A motor's front bearing must stay seated against its housing whichever way the shaft is pushed. This part holds it from behind. The datum is the rear face of the bearing's outer ring, on the shaft's axis.
- Outer ring: 62 mm outside; its flat rear face starts at 54.4 mm diameter. Inside that lie the bearing's seal and the turning inner ring.
- The housing's hub ends 3.7 mm ahead of the datum and must not take the clamping force.
- Three M5 screws come through the hub from the front, on a 70 mm circle, one at the top. Their tips reach 1 mm behind the datum.
- A 3 mm dowel at the bottom of that circle ends 0.7 mm ahead of the datum.
- Free room: 40.5 mm radius; the winding begins 4.5 mm behind the datum.
- Thrust: 196 N rearward, reversing often.
- Dry, inside a closed motor. 5,000 needed yearly.

The screws arrive from the front with nothing behind them, so this part has to be their nut. Steel suits short threads: S235, 6 mm thick, gives each M5 screw 4.5 mm of engagement. It is blanked, and its recess is turned afterwards.

The recess is 62.2 mm across and 3.5 deep. It centres the plate on the bearing, and leaves 0.2 mm to the hub, so all the force goes into the outer ring. The 55 mm bore keeps clear of the seal and the turning ring, and leaves a band about 3 mm wide to bear on the outer ring.

At 1 N m each screw pulls about 1 kN. Three give 3 kN against 196 N of thrust.

A plain 70 mm ring would cut through the screw holes, so lobes of 5 mm radius surround them and the dowel hole. They reach 40 mm from the axis. The dowel hole is 3.3 mm, since it only has to line up the threads.

The part in CadQuery (millimetres):

```python
"""Bearing retainer. Its recess centres it on the bearing and a dowel clocks it; three screws at 1 N m clamp the outer ring with 3 kN.

Z points to the rear and Y up; z = 0 is the plate's front face, 3.5 ahead of the datum, which is the recess's floor."""

import math
import cadquery as cq

LEAD_IN = 0.5
ROOT_R = 0.4
FRONT_BEARING = (30, 62, 16)
FACE_PCD = 70
RETAINER_T, RETAINER_RECESS, RETAINER_BORE, RETAINER_RING_D, RETAINER_LOBE_R = 6, 3.5, 55, 70, 5
RETAINER_DOWEL_AT, RETAINER_DOWEL_HOLE_D = (0, -FACE_PCD / 2), 3.3


def polar(radius, angle):
    return radius * math.cos(math.radians(angle)), radius * math.sin(math.radians(angle))


def ring_of(radius, count, start=0):
    return [polar(radius, start + k * 360 / count) for k in range(count)]


FACE_SCREWS = ring_of(FACE_PCD / 2, 3, 90)


def in_lobe_corner(edge):
    """Whether an upright edge is where a lobe meets the ring."""
    at = edge.Center()
    return abs(math.hypot(at.x, at.y) - RETAINER_RING_D / 2) < 0.01 and abs(at.y) > 1


lobes = (
    cq.Workplane("XY")
    .pushPoints([*FACE_SCREWS, RETAINER_DOWEL_AT])
    .circle(RETAINER_LOBE_R)
    .extrude(RETAINER_T)
)

plate = (
    cq.Workplane("XY")
    .circle(RETAINER_RING_D / 2)
    .extrude(RETAINER_T)
    .union(lobes)
    .edges("|Z")
    .filter(in_lobe_corner)
    .fillet(2.5)
)

RETAINER_SEAT_R = FRONT_BEARING[1] / 2 + 0.1

recess = (
    cq.Workplane("XZ")
    .lineTo(RETAINER_SEAT_R + LEAD_IN, 0)
    .lineTo(RETAINER_SEAT_R, LEAD_IN)
    .lineTo(RETAINER_SEAT_R, RETAINER_RECESS - ROOT_R)
    .tangentArcPoint((-ROOT_R, ROOT_R))
    .lineTo(0, RETAINER_RECESS)
    .close()
    .revolve(360, (0, 0, 0), (0, 1, 0))
)

result = (
    plate.cut(recess)
    .faces(">Z")
    .workplane(origin=(0, 0, 0))
    .hole(RETAINER_BORE)
    .pushPoints(FACE_SCREWS)
    .hole(5)
    .pushPoints([RETAINER_DOWEL_AT])
    .hole(RETAINER_DOWEL_HOLE_D)
)
```
